- Floor of a drone's battery pack; it closes the case for good, and watertight.
- Datum: pack centre, +y to the tail.
- Case: a hood moulded in flame-retardant PC-ABS, 1.5 mm thick, with a rim 124.1 x 230.1 mm outside and 3 mm corners.
- On top: six flat cells, 1.5 kg in all, covering y = -77 to 51, and an upright circuit board at y = 67 to 71.
- Below: a foam pad on a tray, both with three openings, 88 mm wide and 60 mm long, centred at y = -70, 0 and 70.
- The pack must breathe through a stick-on membrane 14 mm across.
- Load: the cells at 3 g, 44 N.
- -20 to +55 °C, rain.
- One per pack, 250 a year.

The floor spans only 60 mm between the foam's bars, and 44 N spread over the cells bends it by less than a millimetre, so the joint to the case matters more. Using the same PC-ABS V0 as the hood lets solvent cement fuse the two into one watertight box. It also keeps the flame rating all round the cells. An aluminium floor would need a sealant joint, and it would put metal under the pouches.

The sheet is 1.5 mm, equal to the case's wall. Its outline matches the rim, 124.1 x 230.1 mm with 3 mm corners, so nothing stands proud to foul a tray.

One 3 mm breather hole sits at y = 83.5. That is behind the circuit board, away from the cells, and above the opening in pad and tray. The 14 mm membrane therefore has open air below it.

A flat piece with one hole does not merit a mould, so it is routed from sheet. A laser would char this plastic and drive hydrogen cyanide out of its ABS.

The part in CadQuery (millimetres):

```python
"""Battery base."""

from math import radians, tan
import cadquery as cq

DRAFT = 1  # degrees, on mouldings
BATTERY_L = 228
BATTERY_W = 122
BATTERY_H = 63
CASE_T = 1.5
CASE_H = BATTERY_H - CASE_T
PACK_VENT, PACK_VENT_HOLE = (0, 83.5), 3
CASE_FLARE = 2 * CASE_H * tan(radians(DRAFT))
BASE_W = BATTERY_W + CASE_FLARE
BASE_L = BATTERY_L + CASE_FLARE
BASE_R = 3


result = (
    cq.Workplane("XY")
    .rect(BASE_W, BASE_L)
    .extrude(CASE_T)
    .edges("|Z")
    .fillet(BASE_R)
    .cut(cq.Workplane("XY").center(*PACK_VENT).circle(PACK_VENT_HOLE / 2).extrude(CASE_T))
)
```
